Needed: the arm that carries wind vanes and a pressure probe ahead of a test aircraft's nose. One a year.

Measure from the nose tip along the arm, forward positive, in mm. Behind the tip the nose has a round socket, 8.2 bore and 84 deep, with an M4 set screw at about 66. The vane mount sits at 295 to 328 and has an 8.2 bore. The pressure probe, 5.9 outside, plugs 14 deep into the front end at 453. Two air hoses of 1.6 and two leads of 1.2 run inside to the nose; the leads enter from below at 285.

Vanes and mount weigh 30 g at 312, the probe 13 g at 487. Allow for 9 g. It stands in rain and sun.

Socket, vane mount and probe ask for one round tube, 8 mm outside and 6 mm inside. Sawn 7075-T6 tube gives that with one cut at each end and one drilled hole. It is 84 + 453 = 537 mm long. Bare 7075 pits in rain, so once sawn and drilled the tube is painted white outside over etch primer, at most 0.05 mm thick in all: at 8.1 mm it still passes the 8.2 mm bores.

The bending moment is greatest where the tube leaves the nose. At 9 g the vanes, the probe and the 28 g of tube ahead of the nose make 1.9 N m. The section modulus is 34 mm³, so the stress is 1,900 / 34 = 56 MPa, far below the alloy's yield of about 500 MPa.

The 6 mm bore takes the probe with 0.1 mm for glue, and has room for two hoses and two leads side by side.

The leads' hole is 3.5 mm wide, in the lower wall only, 369 mm from the rear end. The upper wall stays whole there and rain can't fall in.

The model, in build123d:

```python
"""Boom. z runs forward from its rear end, 84 behind the nose tip; x points up."""

import functools
from build123d import *

cached = functools.cache


def rod(diameter, start, end):
    way = Vector(end) - Vector(start)
    return Solid.make_cylinder(diameter / 2, way.length, Plane(start, z_dir=way))


@cached
def make_tube(diameter, wall, length):
    with BuildPart() as tube:
        with BuildSketch():
            Circle(diameter / 2)
            Circle(diameter / 2 - wall, mode=Mode.SUBTRACT)
        extrude(amount=length)
    return tube.part


BOOM = (8, 1)  # outside and wall of the bare tube; primer and paint add at most 0.05 all round
BOOM_IN = 84
BOOM_OUT = 453
LEAD_HOLE = 285


@cached
def make_boom():
    with BuildPart() as boom:
        add(make_tube(*BOOM, BOOM_IN + BOOM_OUT))
        add(rod(3.5, (0, 0, BOOM_IN + LEAD_HOLE), (-5, 0, BOOM_IN + LEAD_HOLE)), mode=Mode.SUBTRACT)
    return boom.part


result = make_boom()
```
